A slide on a greased pneumatic drive ends its stroke against this piece, which must absorb 0.07 J while 90 N of thrust keeps pushing, at 5 to 60 °C. It is pushed by hand tool into a steel seat that is 6.2 mm wide at its neck and 6.9 mm at its floor, 1.5 mm deep, and must hold there by itself; the slide's flat steel face should meet it 1.5 mm in front of the seat's mouth. Two are fitted to each drive, so 10,000 are needed a year.

Grease rules out natural rubber, so this is nitrile, at 90 Shore A because there is little height to work with. It is moulded in one piece, 3 mm high.

The front half is a 6.4 mm cylinder that stands 1.5 mm out. The rear half widens to 7.1 mm and fills the undercut seat with 0.2 mm of squeeze, which holds it without glue.

I estimate 0.7 mm of travel. The steel shuts in the rear half, which hardly gives, so this is 47% of the 1.5 mm that stands out. The work is then 70 + 90 × 0.7 = 133 N mm, a mean force of 190 N. Rubber stiffens as it is pressed, and at 47% its force is about 2.7 times the mean. I estimate a peak of about 510 N, or 16 MPa on the 32 mm² face. That is far more than the quarter or so that rubber is usually pressed by for a long life. Life at that travel and pressure is to be tested. The front edge is rounded at 0.4 mm. The mould parts next to the rim of the foot, away from the face that is struck.

The part in build123d (millimetres):

```python
"""Buffer. 90 Shore A. Under the permitted 0.07 J and the thrust together it gives about 0.7, nearly half of what stands out of the seat, at about 510 N."""

from build123d import *

BUFFER_D = 6.4
BUFFER_OUT = 1.5
BUFFER_R = 0.4
BUFFER_IN = 1.5
BUFFER_FOOT_D = 7.1


def turned(points):
    """The half section (x, radius) of a round piece, to be revolved about X."""
    with BuildSketch() as half:
        Polygon(*points, align=None)
    return half.sketch


with BuildPart() as buffer:
    revolve(turned([(-BUFFER_OUT, 0), (-BUFFER_OUT, BUFFER_D / 2), (0, BUFFER_D / 2), (BUFFER_IN, BUFFER_FOOT_D / 2), (BUFFER_IN, 0)]), Axis.X)
    fillet(buffer.edges().filter_by(GeomType.CIRCLE).sort_by(Axis.X)[0], BUFFER_R)

result = buffer.part
```
